This gear turns one propeller of a toy quadcopter; 800,000 are needed yearly. Heights are from the top of the bronze bush below it, whose flange is 4 mm across. A knurled 1.46 mm steel shaft comes up through the bush and ends at 4.7 mm. Alongside, 6.75 mm from the axis, is an 11-tooth pinion of module 0.3, 20°, with a profile shift of +0.2, covering heights 1.2 to 4.1 mm. The propeller's hub has a 3.5 mm round socket that ends at 12.1 mm; from 8.3 mm upward it has two flats 2.9 mm apart, and a 1.4 mm tapping screw comes down through it, reaching 3 mm below the socket's end. The reduction must be about 3 to 1. At most it carries 2.5 mN m and 0.29 N of lift at 9,300 rpm, unlubricated and open to dust.

Acetal runs dry against a plastic pinion and moulds fine teeth, so gear, thrust face and propeller post become one piece.

Thirty-four teeth give 3.09 to 1 on the 6.75 mm centres. A shift of -0.2 matches the pinion. The tooth force is 2.5 / 5.1 = 0.5 N, so a 1.8 mm face is ample, and it stays within the pinion's length.

The bore is 1.41 mm, 0.05 mm under the shaft. It ends on a flat floor, which sets the shaft's depth in pressing. Above that, 1 mm of solid material separates it from the screw's 1.1 mm pilot.

Below, a small hub stands 0.15 mm off the bush at mid-float, and rests on it when there is no lift. A recess 0.9 mm deep between hub and rim evens the wall. The 3.4 mm post has flats 2.8 mm apart over its top 4 mm, to drive the propeller.

The part in CadQuery (millimetres):

```python
"""Rotor gear, upright about the z axis. The top of the bush, from which the brief's heights run, is at z = 28.7."""

import math
import cadquery as cq

MODULE, PRESSURE_ANGLE = 0.3, 20
GEAR_TEETH = 34
PROFILE_SHIFT, ADDENDUM, DEDENDUM, BACKLASH = 0.2, 1, 1.35, 0.08
GEAR_Z, GEAR_FACE = 30.3, 1.8
GEAR_RECESS, GEAR_WEB = (1.7, 3.9, 0.9), 1  # radii and depth; the flat floor on which the shaft stops
GEAR_PRESS = 0.05
STEM_D = 3.4
STEM_FLATS = 2.8
STEM_FLAT_Z = 36.8
STEM_TOP = 40.8
BUSH_BORE = 1.5
BUSH_L = 5
BUSH_Z = 23.7
END_FLOAT = 0.15
BUSH_TOP = BUSH_Z + BUSH_L
SHAFT_D = BUSH_BORE - 0.04
SHAFT_L = 11
SHAFT_Z = 22.4
PILOT_D = 1.1


def polar(radius, angle):
    return radius * math.cos(math.radians(angle)), radius * math.sin(math.radians(angle))


def turned(profile):
    """A round boss or hole about the z axis, from its (radius, z) corners."""
    return (
        cq.Workplane("XZ")
        .polyline([(0, profile[0][1]), *profile, (0, profile[-1][1])])
        .close()
        .revolve(360, (0, 0, 0), (0, 1, 0))
    )


def stem():
    """The gear's stem, whose two flats drive the propeller."""
    root, r = GEAR_Z + GEAR_FACE, STEM_D / 2
    post = turned([(r + 0.04, root), (r - 0.04, STEM_TOP - 0.25), (r - 0.25, STEM_TOP)])
    top = STEM_FLATS / 2 - 0.03
    bottom = top + (STEM_TOP - STEM_FLAT_Z) * math.tan(math.radians(0.6))
    flat = (
        cq.Workplane("YZ")
        .polyline([(top, STEM_TOP), (STEM_D, STEM_TOP), (STEM_D, STEM_FLAT_Z), (bottom, STEM_FLAT_Z)])
        .close()
        .extrude(2.5, both=True)
    )
    return post.cut(flat).cut(flat.mirror("XZ"))


def spur_outline(teeth, shift, z):
    """Involute teeth, the first on +x."""
    pitch, alpha = MODULE * teeth / 2, math.radians(PRESSURE_ANGLE)
    base, tip, root = pitch * math.cos(alpha), pitch + MODULE * (ADDENDUM + shift), pitch - MODULE * (DEDENDUM - shift)
    involute = lambda a: math.tan(a) - a
    thickness = MODULE * (math.pi / 2 + 2 * shift * math.tan(alpha)) - BACKLASH / 2
    half = lambda r: math.degrees(thickness / (2 * pitch) + involute(alpha) - involute(math.acos(min(base / r, 1))))
    start = max(base, root + 0.1)
    middle = (start + tip) / 2
    outline = cq.Workplane("XY", origin=(0, 0, z)).moveTo(*polar(start, -half(start)))
    for k in range(teeth):
        at = k * 360 / teeth
        following = (k + 1) * 360 / teeth - half(start)
        outline = (
            outline.threePointArc(polar(middle, at - half(middle)), polar(tip, at - half(tip)))
            .lineTo(*polar(tip, at + half(tip)))
            .threePointArc(polar(middle, at + half(middle)), polar(start, at + half(start)))
            .lineTo(*polar(root, at + half(start)))
            .lineTo(*polar(root, following))
            .lineTo(*polar(start, following))
        )
    return outline.close()


def gear_hollows():
    """The gear's bore for the shaft's knurl, and the recess between hub and rim."""
    r, (hub, rim, depth) = (SHAFT_D - GEAR_PRESS) / 2, GEAR_RECESS
    recess = (
        cq.Workplane("XZ")
        .polyline([(hub, GEAR_Z), (rim, GEAR_Z), (rim - 0.05, GEAR_Z + depth), (hub + 0.05, GEAR_Z + depth)])
        .close()
        .revolve(360, (0, 0, 0), (0, 1, 0))
        .faces(">Z")
        .edges()
        .fillet(0.3)
    )
    mouth = BUSH_TOP + END_FLOAT
    return turned([(r + 0.3, mouth), (r, mouth + 0.3), (r, SHAFT_Z + SHAFT_L)]), recess


bore, recess = gear_hollows()

result = (
    spur_outline(GEAR_TEETH, -PROFILE_SHIFT, GEAR_Z)
    .extrude(GEAR_FACE)
    .union(stem())
    .union(turned([(GEAR_RECESS[0] - 0.1, BUSH_TOP + END_FLOAT), (GEAR_RECESS[0], GEAR_Z)]))  # thrust face
    .cut(bore)
    .cut(recess)
    .cut(turned([(PILOT_D / 2, SHAFT_Z + SHAFT_L + GEAR_WEB), (PILOT_D / 2, STEM_TOP - 0.15), (PILOT_D / 2 + 0.15, STEM_TOP)]))
)
```
